- Holds and guides the sliding drawtube that carries the slit; 600 a year.
- Datum: the outer face of the saddle that supports it, and the optical axis.
- Saddle: 44 mm across, with a 36 mm bore 42 mm deep. An M5 set screw presses radially, 20.5 mm inside the datum.
- Drawtube: 31.95 mm across and 84 mm long. A felt let into it opposite the pinion presses it to one side of its bore. Its outer end lies 76.5 mm outside the datum when home and moves out 22 mm. A ring wider than the drawtube sits on that end and must not strike this part.
- Focus pinion: square to the axis, 32 mm outside the datum. Its housing has a 9.97 mm pilot and a round 26 mm flange, its sides cut to 19 mm across the tube, which seats 19.5 mm from the axis with two M2.5 screws 9 mm to either side along the tube.
- A hand may lean on the slit with 30 N.
- Light passes down the middle, 25 mm wide.

The drawtube has to slide without rocking, so the 32 mm bore runs 86 mm deep. With the drive right out, about 62 mm of drawtube is still guided, and the felt takes up the 0.05 mm of play. The tube ends 76 mm from the saddle, 0.5 mm short of the drawtube, which keeps the ring off it.

A 35.97 mm spigot, 40 mm long, enters the saddle, and a 41 mm shoulder stops on its face. The bore narrows to 30 mm over the inner part of the spigot, leaving a 3 mm wall under the set screw.

At the pinion a spot face 1 mm deep gives the housing its flat, with a 10 mm port and 3.5 mm of wall for the M2.5 threads. The last 20 mm taper to 36.5 mm.

It is turned from 6061-T6, then milled and drilled at the side. The paint is black and kept off the fits.

The model, in OpenSCAD:

```openscad
// Collimator tube.

$fn = 96;

SADDLE_BORE = 36;
TUBE_D = 41;
TUBE_END_D = 36.5;
TAPER_L = 20;
COLLIMATOR_L = 76;
SPIGOT_L = 40;
TUBE_BORE = 30;
DRAW_D = 32;
DRAW_L = 84;
PINION_BACK = 44;
HOUSING_SEAT = 19.5;
HOUSING_D = 26;
HOUSING_SCREW = 9;
PORT_D = 10;

eps = 0.01;

// Half section through [diameter, z] points, to revolve about Z.
module half_section(points) {
    polygon([for (p = points) [p[0] / 2, p[1]]]);
}

length = COLLIMATOR_L;

spigot = SADDLE_BORE - 0.03;
floor_z = length - DRAW_L - 2;

module tube() {
    rotate_extrude()
        half_section([
            [TUBE_BORE, -SPIGOT_L], [spigot - 1, -SPIGOT_L], [spigot, 0.5 - SPIGOT_L], [spigot, 0],
            [TUBE_D, 0], [TUBE_D, length - TAPER_L], [TUBE_END_D, length],
            [DRAW_D + 1, length], [DRAW_D, length - 1], [DRAW_D, floor_z], [TUBE_BORE, floor_z]
        ]);
}

// Puts children on the housing seat, with their z pointing out of the tube.
module seat() {
    translate([0, HOUSING_SEAT, length - PINION_BACK])
        rotate([-90, 0, 0])
            children();
}

module housing() {
    cylinder(h = 5, d = HOUSING_D + 0.2);
}

module port() {
    translate([0, 0, -HOUSING_SEAT])
        cylinder(h = HOUSING_SEAT + eps, d = PORT_D);
}

module screws() {
    for (y = [-HOUSING_SCREW, HOUSING_SCREW])
        translate([0, y, -HOUSING_SEAT])
            cylinder(h = HOUSING_SEAT + eps, d = 2.5);
}

difference() {
    tube();
    seat() {
        housing();
        port();
        screws();
    }
}
```
